- Half of a rocking crossbeam: it links a central pivot hub to the fork that holds one wheel's leg.
- Datum: roll axis; x outward, z up from the beam's middle, mm.
- Hub: flat side face at x = 40, 80 high and 70 deep.
- Fork: flat back, 60 wide and 75 high, crosses z = 0 at x = 250 and leans 21°, top toward the hub.
- On one upright face: a cable bracket, 20 wide, at x = 214.
- Underside: a line clamp with one M5 screw at x = 215; a rubber stop, 45 long across the beam, meets it 120 from the axis.
- Loads at the tyre (x = 630, z = −650): 1,410 N up on a bump; or, braking, 900 N up with 630 N lengthwise. Stop: 5.9 kN when one wheel carries the whole axle.
- Outdoors, 120 a year.

Braking is the worst case at the hub, 590 mm in from the tyre. It bends the beam with 530 N m upright and 370 N m lengthwise, and twists it with 410 N m. A closed box takes all three, so I use 6061-T6 box tube, 50 wide, 60 high and 5 thick. The stress comes to about 70 MPa, against about 110 MPa at yield beside a weld. The bump alone gives about 54 MPa.

The tube is sawn square at the hub and at 21° at the fork, so both ends butt flat for welding without a machined joint. It is 210 mm long on its axis.

The rubber stop lies across the underside and spreads its 5.9 kN over most of the tube's width.

Two holes are drilled in the underside: 4.2 mm at x = 80, which vents the tube during welding, and one for the clamp's M5 thread in the 5 mm wall.

CAD program (CadQuery, mm):

```python
"""Beam tube. x runs outward from the roll axis."""

import math
import cadquery as cq


def sin(degrees):
    return math.sin(math.radians(degrees))


def cos(degrees):
    return math.cos(math.radians(degrees))


BEAM_HALF = 250
KINGPIN_LEAN = 21
BEAM_W = 50
BEAM_H = 60
BEAM_WALL = 5
BEAM_R = 6
HUB_SIDE = 80
BEAM_CLAMP_Y = 215


def bore(d, spots, depth):
    """Plain or tapped holes up through the underside from each spot."""
    return (
        cq.Workplane("XY", origin=(0, 0, -BEAM_H / 2))
        .pushPoints(spots)
        .circle(d / 2)
        .extrude(depth)
    )


def rounded_bar(wide, high, long, corner):
    return (
        cq.Workplane("YZ", origin=(HUB_SIDE / 2, 0, 0))
        .rect(wide, high)
        .extrude(long)
        .edges("|X")
        .fillet(corner)
    )


tube = rounded_bar(BEAM_W, BEAM_H, BEAM_HALF, BEAM_R).cut(
    rounded_bar(BEAM_W - 2 * BEAM_WALL, BEAM_H - 2 * BEAM_WALL, BEAM_HALF, BEAM_R - BEAM_WALL)
)

# outer end, cut square to the leaning plane
kingpin_plane = cq.Plane(
    origin=(BEAM_HALF, 0, 0),
    xDir=(0, 1, 0),
    normal=(cos(KINGPIN_LEAN), 0, sin(KINGPIN_LEAN)),
)
tube = tube.cut(cq.Workplane(kingpin_plane).rect(2 * BEAM_H, 2 * BEAM_H).extrude(BEAM_H))

tube = tube.cut(bore(4.2, [(HUB_SIDE, 0)], BEAM_WALL))  # vent
tube = tube.cut(bore(5, [(BEAM_CLAMP_Y, 0)], BEAM_WALL))

result = tube
```
